Double-acting piston for a 25 H8 air cylinder, 4 to 7 kg/cm². It drives a rod that carries an offset load. Heights are from its underside.

- Rod: M12 x 1 thread from 0.5 to 5.5, plain 11.97 above.
- Round the rod sit a hard sleeve, 14.37 x 5, from 6.5, and on it a 12 x 1.5 O-ring that enters from above.
- A flat retainer closes the top. Its nose, 14.3 x 1, reaches down over the O-ring.
- Carried outside: seal 25 x 18 x 2.35, split wear band 4 x 1.55, brittle ring magnet 24 x 17 x 3 that switches outside must sense.
- At the bottom stop it rests on a 20 mm boss, and an air relief in the bore reaches up to 2.4. The band must stay above it.
- Side load on the band: 390 N.
- Tightened to 4 N m by a pin spanner, 3 mm pins, 17 apart.

Steel would draw the magnet's field away from the switches, so the piston is brass. Outside, grooves and bore are turned in one chucking, which keeps the band true to the rod.

From below, the order is band, seal, magnet. The band's groove starts at 2.4, just above the relief, and its 4 mm width takes the side load at 390 / (25 × 4) = 3.9 MPa. The body is 24.6 across, so the band touches the bore and the brass doesn't.

The magnet's seat is 3.1 deep for a 3 mm ring. The retainer therefore bears on the piston and can't crack the magnet.

Inside, a 14.4 bore above the thread takes the sleeve and then the O-ring. Its mouth opens to 15.3 at 20 degrees, wider than the O-ring's 15, so the ring goes in without being cut. The piston is 14.5 high, with two blind spanner holes below.

The part in FreeCAD (millimetres):

```python
"""Piston."""

import math
import FreeCAD as App
import Part
from FreeCAD import Vector

BORE = 25  # H8 when coated
EDGE = 0.3  # broken edges and small lead-ins
SEAL_LEAD_ANGLE = 20  # ISO 3601-2
LEAD_ANGLE = 30
CORD_GROOVE_DEPTH = 1.2
SPANNER_D = 3  # for the pin spanner that tightens the piston
SPANNER_PITCH = 17
SPANNER_HOLES = [(0, SPANNER_PITCH / 2), (0, -SPANNER_PITCH / 2)]
SPANNER_DEPTH = 4
PISTON_D = 24.6
PISTON_H = 14.5
PISTON_THREAD = 12  # M12 x 1
PISTON_THREAD_H = 6.5
RING_SEAT_D = PISTON_THREAD + 2 * CORD_GROOVE_DEPTH  # takes the ball sleeve, and the O-ring above it
RING_MOUTH_D = 15.3  # the lead-in is wider than the O-ring, which is 15 across
LAND = 1.1
BAND_AT = 2.4  # the band stays above the lower port's relief
BAND_T = 1.55
BAND_PLAY = 0.05
BAND_GROOVE_W = 4.1
BAND_GROOVE_D = BORE - 2 * BAND_T - BAND_PLAY
SEAL_GROOVE_W = 2.5
SEAL_GROOVE_D = 18
SEAL_GROOVE_AT = BAND_AT + BAND_GROOVE_W + LAND
MAGNET_T = 3
MAGNET_SEAT_D = 16.8
MAGNET_PLAY = 0.1  # the retainer seats on the piston, not on the brittle magnet
MAGNET_AT = PISTON_H - MAGNET_T - MAGNET_PLAY
DRILL_POINT = 118


def point(d):
    """Height of a twist drill's point."""
    return d / 2 / math.tan(math.radians(DRILL_POINT / 2))


def lead(step, angle=LEAD_ANGLE):
    """Length of a lead-in cone over a radial step."""
    return step / math.tan(math.radians(angle))


def ring_lead_in():
    """The (diameter, z) corners of the piston's lead-in for its O-ring."""
    return (RING_MOUTH_D, PISTON_H), (RING_SEAT_D, PISTON_H - lead((RING_MOUTH_D - RING_SEAT_D) / 2, SEAL_LEAD_ANGLE))


def half_section(*corners):
    """Half the section of a round piece or hole, from (diameter, z) corners."""
    points = [Vector(d / 2, 0, z) for d, z in corners]
    return Part.Face(Part.makePolygon(points + points[:1]))


def turned(*corners):
    """A round piece or hole about the z axis, from (diameter, z) corners."""
    return half_section(*corners).revolve(Vector(0, 0, 0), Vector(0, 0, 1), 360)


def drilled(*corners):
    """The room of a drilled hole along +z from its mouth: (diameter, depth) corners, ending in the drill's point."""
    d, depth = corners[-1]
    return turned((0, corners[0][1]), *corners, (0, depth + point(d)))


piston = turned(
    (PISTON_THREAD + 2 * EDGE, 0), (PISTON_D - 2 * EDGE, 0), (PISTON_D, EDGE),
    (PISTON_D, MAGNET_AT - EDGE), (PISTON_D - 2 * EDGE, MAGNET_AT), (MAGNET_SEAT_D, MAGNET_AT),
    (MAGNET_SEAT_D, PISTON_H), *ring_lead_in(), (RING_SEAT_D, PISTON_THREAD_H), (PISTON_THREAD, PISTON_THREAD_H), (PISTON_THREAD, EDGE))
# Grooves for the wear band and the seal
for d, at, width in ((BAND_GROOVE_D, BAND_AT, BAND_GROOVE_W), (SEAL_GROOVE_D, SEAL_GROOVE_AT, SEAL_GROOVE_W)):
    piston = piston.cut(turned((d, at), (BORE, at), (BORE, at + width), (d, at + width)))
# Holes for a pin spanner
for x, y in SPANNER_HOLES:
    piston = piston.cut(drilled((SPANNER_D, 0), (SPANNER_D, SPANNER_DEPTH)).translated(Vector(x, y, 0)))

result = piston
Part.show(result)
```
